Lids are needed for two equal openings in the 10 mm deck of a load cart, one over the battery and one over the motors.

- The opening is 1,070 across the cart and 860 along it, with corner radii of 15.
- Under both sides run girders, from 430 to 580 off the centre line. Their tops meet the deck's underside and are flat from 454 to 556. M10 screws go into them at 505 off the centre line, 330 ahead of and behind the middle. Their threads are cut later, to suit the lid.
- Under the front and rear ends of the battery's opening stand walls, from 420 to 432 off its middle. Their tops meet the deck's underside. The battery's gas leaves forward through two vents cut 60 deep into the front wall's top edge, from 50 to 210 off the centre line on each side.
- Loads slide over the deck, so nothing may stand proud.
- With the coil saddle on, a runner 80 wide covers the lid's centre line from front to rear. Gas from the battery must not rise under the saddle.
- With the saddle off, a person with tools (1.5 kN) may stand on the lid.
- It is lifted by crane.
- 80 a year.

A flat plate as thick as the deck lies flush with it. I use 10 mm S235, 1,066 x 856, which leaves 2 mm all round and rests on 79 mm of each girder's flat top.

A person in the middle of the 908 span between the flats causes 1,500 x 908 / 4 = 340,500 N mm. Over the full width that is 24 MPa and about 1.6 mm of sag, so no ribs are needed.

Four countersunk M10 screws keep the top smooth. The lid weighs 72 kg, so it has two M10 threads for eye bolts. They sit on the centre line, where the saddle's runner covers them and no gas gets through.

The gap round the battery's lid needs a seal. Girders and walls close most of it from below, but above the front wall's two vents 2 x 160 x 2 = 640 mm2 would stay open, and gas would rise there under the saddle. So a 4 mm cord of closed-cell EPDM sponge is pressed into this gap all round, below the deck's surface, when the lid is fitted, and a new one each time the lid has been off.

The outline is laser-cut. The screw holes are then drilled and countersunk, and the eye threads tapped.

The part in FreeCAD (millimetres):

```python
"""Hatch."""

import FreeCAD as App
import Part
from FreeCAD import Vector

DECK_T = 10
HATCH_W, HATCH_L, HATCH_GAP, HATCH_R, HATCH_SCREW_Y = 1070, 860, 2, 15, 330  # the girders' threads are spotted through the hatches after welding
GIRDER_X = 505
CLEAR = {3: 3.4, 4: 4.5, 5: 5.5, 6: 6.6, 8: 9, 10: 11, 12: 13.5, 16: 17.5, 20: 22, 24: 26}
SUNK_HEAD = 22.4
SIDES = (1, -1)


def corners(x, y):
    return [(i * x, j * y) for i in SIDES for j in SIDES]


def holes(spots, d):
    return [Part.makeCylinder(d / 2, DECK_T, Vector(x, y, 0)) for x, y in spots]


HATCH_HOLES = corners(GIRDER_X, HATCH_SCREW_Y)
HATCH_EYES = [(0, j * HATCH_SCREW_Y) for j in SIDES]  # M10, for eye bolts; the saddle's middle runner covers them, so no gas gets through them

width, length = HATCH_W - 2 * HATCH_GAP, HATCH_L - 2 * HATCH_GAP
hatch = Part.makeBox(width, length, DECK_T, Vector(-width / 2, -length / 2, 0))
upright = [e for e in hatch.Edges if e.BoundBox.ZLength > DECK_T / 2]
hatch = hatch.makeFillet(HATCH_R - HATCH_GAP, upright)  # over the battery, a 4 mm cord of EPDM sponge seals the gap

for hole in holes(HATCH_EYES, 10) + holes(HATCH_HOLES, CLEAR[10]):
    hatch = hatch.cut(hole)

sink = (SUNK_HEAD - CLEAR[10]) / 2  # 90 degree countersink
for x, y in HATCH_HOLES:
    hatch = hatch.cut(Part.makeCone(CLEAR[10] / 2, SUNK_HEAD / 2, sink, Vector(x, y, DECK_T - sink)))

result = hatch.removeSplitter()
Part.show(result)
```
